We need the first gear of a microscope's fine focus drive. It turns with a 3.00 mm steel shaft, which has a flat 1.1 mm from its axis. The shaft runs in an anodised aluminium disc; measure from the disc's inner face. The flat comes from the shaft's outer end and stops 3.6 mm inside that face.

The gear drives a steel wheel at 12 to 46: module 0.5, 20 degrees, profile shift -0.3, axis 14.5 mm away, teeth from 0.3 to 3.5 mm. Another wheel turns on the same shaft from 3.8 mm inward.

A spring washer pulls the shaft outward with 6 N, and so presses this gear on the disc. When a student forces the coarse knob with 1 N m, three similar stages reduce the load here to 1000 / 11.5 x (12/46)^3 = 1.5 N. The drive is greased and works at 5 to 40 °C. Quantity: 3,000 a year.

With 1.5 N on a tooth, the stress is about 1.5 / (3.2 x 0.5 x 0.3) = 3 MPa, so plastic is enough. I mould the gear in acetal, which slides well on the anodised disc, and keep the gate off the face that rubs there.

Twelve teeth at 20 degrees are undercut unless the profile is shifted by (17 - 12) / 17 = 0.29. I use +0.3. The wheel's -0.3 cancels it, so the axes stay 14.5 mm apart. The tips are 7.3 mm across and the roots 5.05 mm, which leaves 1.07 mm of wall round the bore. The teeth are 0.08 mm thinner than nominal, for backlash.

The bore is 2.91 mm, a press fit of 0.09 mm, and its flat carries the torque. The length of 3.6 mm just fills the space between the end of the shaft's flat and the disc. The step there pushes the gear, so the press fit need not hold the 6 N. The next wheel stays 0.2 mm clear.

CAD program (OpenSCAD, mm):

```openscad
// Input pinion. z = 0 is its inner end; z runs outward to the disc's inner face at 3.6.

$fn = 96;
eps = 0.01;

MODULE = 0.5;  // as the wheel's
PRESSURE = 20;
SOFT_PRESS = 0.09;

FINE_D = 3;
FINE_FLAT = 1.1;
SMALL = 12;
SHIFT = 0.3;
GEAR_STEP = 3.5;
GEARS_Y = 53.3;
DISC_Y = 67.3;
INPUT_Y = GEARS_Y + 3 * GEAR_STEP - 0.1;

function polar(r, angle) = r * [cos(angle), sin(angle)];

// Points along the arc from a through b to c.
function arc(a, b, c, steps = 12) =
    let (
        u = b - a,
        v = c - a,
        centre = a + [v.y * (u * u) - u.y * (v * v), u.x * (v * v) - v.x * (u * u)] / (2 * cross(u, v)),
        from = a - centre,
        to = c - centre,
        start = atan2(from.y, from.x),
        sweep = atan2(cross(from, to), from * to)
    )
    [for (i = [0:steps]) centre + polar(norm(from), start + sweep * i / steps)];

// The involute angle at radius r, in degrees.
function involute(r, pitch) =
    let (a = acos(min(pitch * cos(PRESSURE) / r, 1)))
    tan(a) * 180 / PI - a;

// The seat for a shaft's end with one flat, toward +x.
module flatted(d, flat, z0, z1) {
    grip = z0 + 0.3;
    wider = 0.01 * (grip - z0);
    difference() {
        rotate_extrude()
            polygon([
                [0, z0 - eps], [d / 2 + wider, z0 - eps], [d / 2 + wider, z0],
                [d / 2, grip], [d / 2, z1 + eps], [0, z1 + eps]
            ]);
        rotate([90, 0, 0])
            linear_extrude(2 * d, center = true)
                polygon([
                    [flat + wider, z0 - 2 * eps], [d, z0 - 2 * eps], [d, z1 + 2 * eps],
                    [flat, z1 + 2 * eps], [flat, grip], [flat + wider, z0]
                ]);
    }
}

// An involute spur gear's face, with a tooth on +x.
module gear(teeth, shift = 0, backlash = 0.05) {
    pitch = MODULE * teeth / 2;
    radii = [pitch - (1.25 - shift) * MODULE, pitch, pitch + (1 + shift) * MODULE];
    half = [for (r = radii)
        (PI / 2 + 2 * shift * tan(PRESSURE) - backlash / MODULE) / teeth * 180 / PI
        + involute(pitch, pitch) - involute(r, pitch)];
    polygon([
        for (k = [0:teeth - 1])
            let (
                rise = [for (i = [0:2]) polar(radii[i], k * 360 / teeth - half[i])],
                fall = [for (i = [0:2]) polar(radii[i], k * 360 / teeth + half[i])]
            )
            each concat(arc(rise[0], rise[1], rise[2]), arc(fall[2], fall[1], fall[0]))
    ]);
}

module toothed(teeth, z0, z1, shift = 0, backlash = 0.05) {
    translate([0, 0, z0])
        linear_extrude(z1 - z0)
            gear(teeth, shift, backlash);
}

difference() {
    rotate([0, 0, 180 / SMALL])
        toothed(SMALL, 0, DISC_Y - INPUT_Y, shift = SHIFT, backlash = 0.08);
    flatted(FINE_D - SOFT_PRESS, FINE_FLAT, 0, DISC_Y - INPUT_Y);
}
```
